A servo motor's wound steel core needs a frame that holds it, leads off its heat and joins the end pieces. Measure z from the frame's front face; the rear face is at z = 55.
- Core: 74.08 to 74.17 mm across, 50 long, starting at z = 2.5. It must not turn under 7.1 N m at 100 °C.
- Front piece: spigot 72.98 h7, 2 high. Rear piece: spigot 74.38 h7, 2 high. Both must run true to the core's bore.
- Four M4 screws pass from end to end at (-21, 35.5) and each quarter turn.
- Outside: within 80 square. Four M6 screws with 10 mm heads, on a 90 circle at 45°, are driven past the frame with a long key.
- Earth: an M3 x 6 screw with 2.2 of washers and lug, on the +x side at y = -15, z = 49.5, on bare metal.
- 30,000 a year.

One section serves the whole length, so the frame is sawn from a 6061-T6 extrusion with its screw holes already in it. A casting would lose 0.96 mm to 1° of draft over 55 mm, and the wall at the corner grooves is only 1.75.

The grooves, of radius 6.5, let head and key pass. All eight lobes beside them have a 4.5 mm hole; four take screws, and the others keep the walls even.

The bore is 74 JS7, which is ±0.015, and the frame is shrunk on, 0.065 to 0.185 tight. At the tightest, the mean hoop stress is 0.185 / 74 × 69,000 MPa = 170 MPa. The thin walls at the grooves see more and may yield a little, so the T6 temper is needed and this fit is to be tested. Heat takes up the loosest fit, so a retaining compound is added.

A step of 73 at the front stops the core and takes the front spigot. The rear recess is 74.4, 2.3 deep. Both seats are finished after shrinking, since the fit swells the frame. A 7 mm spot face gives the earth lug bare metal.

The model, in CadQuery:

```python
"""Stator frame. It is built from z = 0 at its front face; FRAME_Z, RING_Z, STACK_Z and EARTH_Z are measured from the motor's mounting face, 20 in front of that."""

import cadquery as cq

BODY, FLAT, GROOVE_R, EDGE_R = 79.5, 51, 6.5, 1.5
FRAME_Z = 20
RING_Z = 75
FRAME_L = RING_Z - FRAME_Z
LOBE_X, LOBE_Y = 21, 35.5  # a screw in a lobe
LEAD_IN = 0.4
CLEAR = {2: 2.2, 3: 3.4, 4: 4.5}
RECESS_H = 2.3
STACK_Z = 22.5
FRAME_BORE = 74
FRAME_STEP = 73
FRAME_RECESS = 74.4  # the shrink fit swells the frame, so this recess and the step are bored after it, true to the stator's bore
EARTH_Y = -15
EARTH_Z = 69.5
EARTH_SPOT_D = 7
EARTH_X = BODY / 2 - 0.2


def pinwheel(x, y):
    return [(x, y), (-y, x), (-x, -y), (y, -x)]


THROUGH_SCREWS = pinwheel(-LOBE_X, LOBE_Y)
COVER_SCREWS = pinwheel(LOBE_X, LOBE_Y)

# the body: a cross with rounded grooves at its corners
frame = (
    cq.Workplane("XY")
    .box(BODY, FLAT, FRAME_L, centered=(True, True, False))
    .union(cq.Workplane("XY").box(FLAT, BODY, FRAME_L, centered=(True, True, False)))
    .edges("|Z and (not (<X or >X or <Y or >Y))")
    .fillet(GROOVE_R)
    .edges("|Z and (<X or >X or <Y or >Y)")
    .fillet(EDGE_R)
)

# the stator's bore, with a step in front and a recess behind
frame = (
    frame.faces(">Z")
    .workplane(origin=(0, 0, 0))
    .cboreHole(FRAME_STEP, FRAME_BORE, RING_Z - STACK_Z)
    .faces(">Z")
    .workplane(origin=(0, 0, 0))
    .hole(FRAME_RECESS, RECESS_H)
    .faces("<Z or >Z")
    .edges("%CIRCLE")
    .filter(lambda e: e.radius() > FRAME_STEP / 2 - 1)
    .chamfer(LEAD_IN)
)

# extruded with the section
frame = (
    frame.faces(">Z")
    .workplane(origin=(0, 0, 0))
    .pushPoints(THROUGH_SCREWS + COVER_SCREWS)
    .hole(CLEAR[4])
)

# for the earth screw
frame = (
    frame.copyWorkplane(cq.Workplane("YZ", origin=(BODY / 2, 0, 0)))
    .pushPoints([(EARTH_Y, EARTH_Z - FRAME_Z)])
    .cboreHole(3, EARTH_SPOT_D, BODY / 2 - EARTH_X, 10)
)

result = frame
```
